This piece frames the suction mouth under a robot vacuum and has to rise by itself over carpet and sills.

Datum: on the floor under the middle of its pivot axis; y to the rear, z up.

- A guard round it has an opening 164 mm wide, from y = -3.7 to 51.8. Its top face is at z = 10.
- The pivot axis is at z = 9.4. Slots in the guard, 3.2 mm wide, run out to x = ±84.2 and are closed from above.
- It swings up 6°, and rests on the guard when down.
- A brush turns about y = 18, z = 19.5, with a radius of 20.2 from x = -73.5 to 69.5, and of at most 11 beyond.
- The air throat behind the brush starts at z = 25. Above z = 17.2, the housing's rear wall is at y = 42.4 and its end walls are at x = -79 and 79.7. Behind y = 42.4 there is room below a roof at z = 17.2, which ends the swing.
- A wiping lip and its clamping strip, 153 mm long, fasten underneath at x = ±21 and ±69.5, y = 42.4.

The robot can push it against an edge with 30 N. Coarse dirt must get in at the front. Quantity: 60,000 a year.

The frame is moulded in ABS, with its pivot pins in one piece. They are 3 mm thick and stand on stout cheeks. A sill met askew can touch one rail alone, and nearly all 30 N then falls on one pin. On a lever of about 1.25 mm, it sees 30 × 1.25 / 2.65 = 14 MPa; ABS yields at about 40.

The front bar stands 6 mm off the floor, so crumbs pass under it. Behind it the side rails run down as ramps to 2.4 mm. A sill or carpet edge meets a slope there and lifts the frame instead of stopping the robot. Two lugs at the rear lie on the guard and set the lowest position.

The rails have ramps behind too, because the robot also backs up, to reach its dock. If they ended upright at y = 47, from z = 2.4 to 8, an edge would push below the pivot axis and press the frame down, and anything higher than 2.4 mm would stop the robot. So both rails run on 3.5 mm to the rear, with a ramp from z = 2.4 at y = 47 up to z = 7 at y = 50.5. As the frame swings, they keep 1.2 mm from the rear of the guard's opening.

The rear ramp stands at 53°, and its foot lies 8.5° below the pivot axis (7 mm in 47). It lifts the frame while friction is under tan(90° - 53° - 8.5°) = 0.54; ABS on wood or metal has about 0.3 to 0.4. A higher ramp would gain nothing: the guard's skids hang down to z = 6.6, and stop the robot at a taller edge anyway. The rear bar stays short between the rails, so that the lip's soft rear edge has room to bend when a sill meets it.

The opening is 149 mm wide. Behind it a thin scoop rises to z = 18.5 and leads dirt up toward the throat. A recess under the rear bar takes lip and strip, with four bosses for thread-forming screws.

The part in build123d (millimetres):

```python
"""Mouth frame. The brief's datum lies at x = 4, y = -9, z = 0 here."""

from functools import cache
from build123d import *

def paired(*points):
    """Each point and its mirror image across the centre line."""
    return [(side * x, y) for x, y in points for side in (1, -1)]


DRAFT, DEEP = 1, 0.6  # degrees, on short and on deep walls
PILOT = {2.2: 1.75, 2.6: 2.05, 2.9: 2.3, 3.5: 2.8}  # cored holes for thread-forming screws
WALL = 2.5
BELLY_Z = 10
FLOOR_Z = BELLY_Z + WALL
CORE_X = (-73.5, 76.5)
CAP_X = 81.7
GUARD_Z = 8
MOUTH_X = 4
MOUTH_HALF = 74.5
MOUTH_Y = (-7, 26.7)
FRAME_HALF = 80.4
FRAME_Y = (-11.7, 38)
FLOAT_PIN = (-9, 9.4)
FLOAT_PIN_R = 1.5
LIP_Z = 5
SCOOP_Y, SCOOP_Z = 32.4, 18.5
MOUTH_SCREWS = [(MOUTH_X + x, y) for x, y in paired((21, 33.4), (69.5, 33.4))]


def rect(x0, x1, y0, y1, r=0):
    with BuildSketch() as s:
        with Locations(((x0 + x1) / 2, (y0 + y1) / 2)):
            RectangleRounded(abs(x1 - x0), abs(y1 - y0), r) if r else Rectangle(abs(x1 - x0), abs(y1 - y0))
    return s.sketch


def discs(points, d):
    with BuildSketch() as s:
        with Locations(*points):
            Circle(d / 2)
    return s.sketch


def disc(r, at=(0, 0)):
    return discs([at], 2 * r)


def poly(*corners):
    """A polygon; a third number rounds that corner."""
    with BuildSketch() as s:
        Polygon(*[c[:2] for c in corners], align=None)
        for x, y, r in (c for c in corners if len(c) == 3):
            fillet(s.vertices().sort_by_distance((x, y, 0))[0], r)
    return s.sketch


def drafted(sketch, start, end, taper=DRAFT, along="Z"):
    """Solids drawn from start to end, whose sides lean in on the way. Along X the sketch is (y, z); along Y, (x, z)."""
    plane, way = {"X": (Plane.YZ, 1), "Y": (Plane.XZ, -1), "Z": (Plane.XY, 1)}[along]
    solids = []
    for face in sketch.faces():
        solid = Solid.extrude(face.moved(Pos(0, 0, way * start)), (0, 0, way * (end - start)))
        if taper:
            sides = [f for f in solid.faces() if abs(f.normal_at().Z) < 0.5]
            solid = solid.draft(sides, Plane((0, 0, way * start), z_dir=(0, 0, way * (end - start))), taper)
        solids.append(solid.moved(plane.location))
    return solids


def pad(sketch, start, end, taper=DRAFT, along="Z"):
    add(drafted(sketch, start, end, taper, along))


def pocket(sketch, start, end, taper=DRAFT, along="Z"):
    add(drafted(sketch, start, end, taper, along), mode=Mode.SUBTRACT)


@cache
def make_mouth_frame():
    (y0, y1), (pin_y, pin_z), bar = FRAME_Y, FLOAT_PIN, LIP_Z + 1
    x0, x1 = MOUTH_X - FRAME_HALF, MOUTH_X + FRAME_HALF
    heel = y1 + 3.5  # the rails run on behind the rear bar
    with BuildPart() as p:
        # The side rails are ramps, in front and behind, that lift the mouth over a sill; the front bar stands high, and lets coarse dirt in.
        pad(poly((y0, pin_z + 1), (y0, GUARD_Z), (y0 + 2.6, bar), (MOUTH_Y[0], bar), (6, 2.4), (y1, 2.4), (heel, bar + 1), (heel, bar + 2), (MOUTH_Y[1], bar + 2), (MOUTH_Y[1] - 3, bar), (3, bar), (-5, pin_z + 1)), x0, x1, 0, "X")
        add(drafted(rect(x0, x1, y0, heel), bar, 0)[0].fuse(*drafted(rect(x0, x1, y0, heel), bar, FLOOR_Z)), mode=Mode.INTERSECT)
        left, right = MOUTH_X + MOUTH_HALF, MOUTH_X - MOUTH_HALF
        pocket(rect(right, left, *MOUTH_Y), bar, 0, -DRAFT)
        pocket(poly((MOUTH_Y[0], bar), (MOUTH_Y[1] + 2.5, bar), (MOUTH_Y[1] + 2.5, 11), (MOUTH_Y[0] - 3.6, 11), (MOUTH_Y[0], bar + 0.6)), right, left, 0, "X")
        pocket(rect(x0 + 3.7, x1 - 3.7, MOUTH_Y[1] - 7.5, heel + 1), bar, 0, -DRAFT)
        pocket(rect(x0 + 3.7, x1 - 3.7, y1, heel + 1), bar, bar + 3, -DRAFT)  # the rear bar ends at y1, between the rails
        # A scoop carries the lip's slope on, up to the throat
        scoop = poly((MOUTH_Y[1] + 0.7, bar), (SCOOP_Y + 0.1, bar), (SCOOP_Y - 0.1, SCOOP_Z), (SCOOP_Y - 1.4, SCOOP_Z), (SCOOP_Y - 2.1, 11.5))
        add(drafted(scoop, x0, x1, 0, "X")[0] & drafted(rect(CORE_X[0] - 0.8, CAP_X + 1.3, y0, y1), bar, SCOOP_Z + 1, DEEP)[0])
        pad(discs(MOUTH_SCREWS, 4.8), FLOOR_Z, bar + 1.9, -DEEP)
        pocket(discs(MOUTH_SCREWS, PILOT[2.2]), bar, FLOOR_Z + 1, DEEP)
        # Pivot pins on stout cheeks in front, and lugs behind that rest on the guard
        for x, way in ((x0, -1), (x1, 1)):
            pad(rect(x + way * 1.3, x - way * 1.2, pin_y - 2.3, pin_y + 2.3), pin_z - 1.8, pin_z + 2)
            pad(disc(FLOAT_PIN_R, FLOAT_PIN), x - way, x + way * 3.5, 0, "X")
            lug = [(-2.2, bar + 1.9), (-0.1, bar + 1.9), (-0.1, BELLY_Z), (3.4, BELLY_Z), (3.35, BELLY_Z + 1.6), (-2.1, BELLY_Z + 1.6)]
            add(drafted(poly(*[(x + way * u, z) for u, z in lug]), y1 - 6, y1, 0, "Y")[0] & drafted(rect(x - 9, x + 9, y1 - 5, y1 - 1), bar, FLOOR_Z)[0])
    return p.part


result = make_mouth_frame()
```
